The top of a plastic rotor hub needs closing, and the user needs something to lift the rotor by. The hub is 44 mm across, in PBT-GF30; its top face and axis are the datum. Two hollows for fingertips, 4.5 mm deep, cut into its sides at 30 and 210 degrees, to 17 mm from the axis at their deepest. Between them two moulding pockets, 7 mm deep, lie open between radius 17.5 and a wall round the central socket. Food must not get into them. A driving spindle with six lobes, 24.6 mm over them, comes up through the middle and ends 0.5 mm above the datum; it must drive the hub only. The machine's lid leaves 6.5 mm above the datum. The piece sees wet hands and 70 °C washing, and stays on for good. Make 30,000 a year.

A lip over the finger hollows would be an undercut on the hub itself, but it is easy on a separate cap. I mould it in the hub's PBT-GF30, so that the two weld.

The cap is 44 mm across and 4 mm thick. Its sides are cut back only to 20.5 mm from the axis at the hollows, so it overhangs each by 3.5 mm and fingertips can pull under it. The lobed opening is 27.5 mm over the lobes, about 1.4 mm clear of the spindle, so no torque reaches the weld.

Two plugs, 1.3 mm deep, drop into the pockets with 0.1 mm to spare and place the cap. A band at their root, 0.8 mm high and 0.2 mm too large, melts under ultrasound and seals all round. Two curved ridges on top bring the height to 4.8 mm.

The model, in FreeCAD:

```python
"""Hub cap."""

import math

import FreeCAD as App
import Part
from FreeCAD import Vector

DRAFT = 1
BLEND = 0.7
SHEAR, SHEAR_H = 0.2, 0.8  # each ultrasonic shear joint has a band that melts, drawn as moulded: so far into its mate, and so high
HUB_R = 22
POCKET_R = 17.5
LOBES, LOBE_CENTRES = 6, (9.5, 12)
GRIP_ANGLE = 30
GRIP_AT = 17
GRIP_R = 18
CAP_T, CAP_GRIP_AT, CAP_GRIP_R, CAP_RECESS_R, CAP_RECESS, CAP_CLEAR = 4, 20.5, 35, 15, 1.5, 1.2
RIDGE_R, RIDGE_W, RIDGE_H, RIDGE_ARC = 19.5, 2.2, 0.8, 120
PLUG_H = 1.3

ORIGIN, UP = Vector(0, 0, 0), Vector(0, 0, 1)


def polar(radius, angle):
    return Vector(radius * math.cos(math.radians(angle)), radius * math.sin(math.radians(angle)), 0)


def prism(arcs, height):
    wire = Part.Wire([Part.Arc(*points).toShape() for points in arcs])
    return Part.Face(wire).extrude(UP * height)


def lobed_prism(grow, height):
    centres = [polar(LOBE_CENTRES[k % 2], GRIP_ANGLE + k * 180 / LOBES) for k in range(2 * LOBES)]
    arcs = []
    for k, centre in enumerate(centres):
        out, before, after = (-1) ** k, centres[k - 1] - centre, centres[(k + 1) % len(centres)] - centre
        radius = after.Length / 2 + out * grow
        arcs.append([centre + way.normalize() * radius for way in (before, centre * out, after)])
    return prism(arcs, height)


def finger_hollows(reach, radius, height, taper=None):
    centres = [polar(reach + radius, GRIP_ANGLE + turn) for turn in (0, 180)]
    if taper is None:
        return [Part.makeCylinder(radius, height, centre) for centre in centres]
    top = radius - height * math.tan(math.radians(taper))
    return [Part.makeCone(radius, top, height, centre) for centre in centres]


def curved_slot(radius, middle, arc, width, height):
    first, last = middle - arc / 2, middle + arc / 2
    inner, outer = radius - width / 2, radius + width / 2
    slot = prism(
        [
            (polar(outer, first), polar(outer, middle), polar(outer, last)),
            (polar(outer, last), polar(radius, last) + polar(width / 2, last + 90), polar(inner, last)),
            (polar(inner, last), polar(inner, middle), polar(inner, first)),
            (polar(inner, first), polar(radius, first) + polar(width / 2, first - 90), polar(outer, first)),
        ],
        height,
    )
    return slot.translated(Vector(0, 0, CAP_T))


def hub_pockets(grow, depth):
    disc = Part.makeCylinder(POCKET_R + grow, depth).rotated(ORIGIN, UP, GRIP_ANGLE)
    hollows = finger_hollows(GRIP_AT - 4 + grow, GRIP_R - grow, depth)
    pockets = disc.cut([lobed_prism(2 - grow, depth)] + hollows).removeSplitter()
    return pockets.translated(Vector(0, 0, -depth))


def fillet_top(shape, height, radius):
    edges = [edge for edge in shape.Edges if edge.CenterOfMass.z > height - 1e-4]
    return shape.makeFillet(radius, edges)


# turned so that the seam of the cone falls in a finger hollow
cap = Part.makeCone(HUB_R, HUB_R - CAP_T * math.tan(math.radians(DRAFT)), CAP_T).rotated(ORIGIN, UP, GRIP_ANGLE)
cap = cap.cut(finger_hollows(CAP_GRIP_AT, CAP_GRIP_R, CAP_T, taper=-DRAFT))
cap = cap.cut(Part.makeCylinder(CAP_RECESS_R, CAP_RECESS, Vector(0, 0, CAP_T - CAP_RECESS))).removeSplitter()
cap = fillet_top(cap, CAP_T, 0.5)
cap = cap.cut(lobed_prism(CAP_CLEAR, CAP_T))  # clear of the spindle: the hub alone takes the torque
for side in (90, 270):
    cap = cap.fuse(curved_slot(RIDGE_R, GRIP_ANGLE + side, RIDGE_ARC, RIDGE_W, RIDGE_H))
cap = fillet_top(cap.removeSplitter(), CAP_T + RIDGE_H, BLEND)
for grow, depth in ((-0.1, PLUG_H), (SHEAR, SHEAR_H)):  # plugs that find the hub's pockets, and weld shut all round them
    cap = cap.fuse(hub_pockets(grow, depth)).removeSplitter()

result = cap
Part.show(result)
```
